The outer end of a plastic roller on a hull-cleaning robot needs closing, so that its track can't run off and its outer bearing has a seat. From the roller's end face and axis: the roller is open there with an 84 mm bore, the 22 mm wide track runs just inside that face on a 48 mm radius with a band 4 mm thick, the hull is 56 mm from the axis, and the bearing is a pressed bush 14 mm in diameter and 10 mm long with its lip outside, on a 10 mm axle. Track pull and the robot's weight together load the bush with up to 175 N; the roller floods with sea water and must drain. Make 800 a year.

Four of these go on every robot, each with a bearing seat and a rim, so a simple two-plate mould pays. ASA can be cemented to an ASA roller and stands the sun.

The disc is 3 mm thick and 101 mm across. Its rim stands 2.5 mm above the track's seat, enough to hold the band sideways, and stays 5.5 mm off the hull. A thin ring reaches 8 mm into the roller's bore and gives about 2,000 mm² to cement.

The hub is as long as the bush, 10 mm, and most of it points inward, so that the bush sits under the track's edge where the load is. 175 N over 10 x 10 mm of bearing is 1.75 MPa. The bush's seat is reamed after moulding, because a press fit needs a closer bore than the mould gives. Eight 5 mm holes on a 36.5 mm radius, just inside the ring, drain the roller. At worst it stops with the lowest two level: they reach 36.5 x cos 22.5° + 2.5 = 36.2 mm below the axis, so 5.8 mm of water stays in the bore. Four holes on a 22 mm radius would reach only 24.5 mm, and even with one of them lowest, water would stand 17.5 mm deep.

The model, in CadQuery:

```python
"""Wheel flange. Its inner face is z = 0; the pilot is cemented into the roller's bore."""

import cadquery as cq

HUB_R = 9.5
BUSH_D = 14
BUSH_L = 10
FLANGE_R = 50.5
FLANGE_T = 3
SPROCKET_BORE_R = 42

pilot = SPROCKET_BORE_R - 0.05
result = (
    cq.Workplane("XZ")
    .polyline([(BUSH_D / 2, FLANGE_T), (FLANGE_R - 1, FLANGE_T), (FLANGE_R, FLANGE_T - 1), (FLANGE_R, 0), (pilot, 0), (pilot - 0.1, -7.5),
               (pilot - 0.6, -8), (pilot - 2, -8), (pilot - 2.2, 0), (HUB_R + 0.1, 0), (HUB_R, FLANGE_T - BUSH_L),
               (BUSH_D / 2, FLANGE_T - BUSH_L)])
    .close()
    .revolve(360, (0, 0), (0, 1))
    .faces(">Z")
    .workplane(origin=(0, 0, 0))
    .polarArray(36.5, 0, 360, 8)
    .hole(2 * 2.5)  # drains, just inside the pilot
)
```
